- Job: cross member over one axle of a parcel robot. It carries the locker carcass and takes the push of two suspension dampers.
- Datum: the robot's centre plane, x = 0, and the tops of two posts, z = 0.
- Below: posts 30 x 30 mm at x = ±150, welded on. Damper lugs are welded on around x = ±192.
- Above: the locker floor lies flat at z = 30.
- Ends: 30 mm square side rails, their inner faces at x = ±299.5.
- M8 locker bolts pass down at x = ±250, each inside a welded steel sleeve 14 mm across and 30 mm long.
- Loads in a hard bump: 1.1 kN down at each bolt, 1.8 kN up at each damper.
- Outdoor use; 200 a year.

The posts and the locker floor fix the height at 30 mm. Standard 30 x 30 x 2 mm square tube fills it, and gives flat faces for posts, lugs, rails and floor without any shaping. S235 welds readily to its neighbours and is powder coated with them.

The worst bending comes if the bolt load acts without the damper's help: 1,100 N x 100 mm = 110 N m at the post. With a section modulus of about 1.8 cm³ that is 61 MPa, far below the 235 MPa yield.

The tube is sawn square to 599 mm, which just fills the space between the side rails. Two 14.1 mm holes run through top and bottom walls at ±250 mm. They take the 14 mm sleeves, so a tightened bolt presses on the sleeve and cannot crush the thin walls.

The part in CadQuery (millimetres):

```python
"""Deck bearer.

Drawn lying along z, which runs the way of the robot's x, with y up:
z = 299.5 is the robot's centre plane, and y = -15 the tops of the posts.
"""

import cadquery as cq

SKIN = 3  # wall of the robot's plastic side covers, which lie against the side rails
FLANK_X = 335
CREASE = 2.5
TUBE = 30
TUBE_WALL = 2
TUBE_R = 3
CRUSH_D = 14
DECK_X = FLANK_X - CREASE - SKIN - TUBE
DECK_BOLT_X = (-250, 250)


def tube(w, h, length, wall=TUBE_WALL, radius=TUBE_R):
    """A rectangular tube from z = 0."""
    outer = cq.Workplane("XY").rect(w, h).extrude(length).edges("|Z").fillet(radius)
    bore = (
        cq.Workplane("XY")
        .rect(w - 2 * wall, h - 2 * wall)
        .extrude(length)
        .edges("|Z")
        .fillet(radius - wall)
    )
    return outer.cut(bore)


holes = (
    cq.Workplane("XZ", origin=(0, TUBE / 2, 0))
    .pushPoints([(0, DECK_X + x) for x in DECK_BOLT_X])
    .circle((CRUSH_D + 0.1) / 2)
    .extrude(TUBE)
)

bearer = tube(TUBE, TUBE, 2 * DECK_X).cut(holes)

result = bearer
```
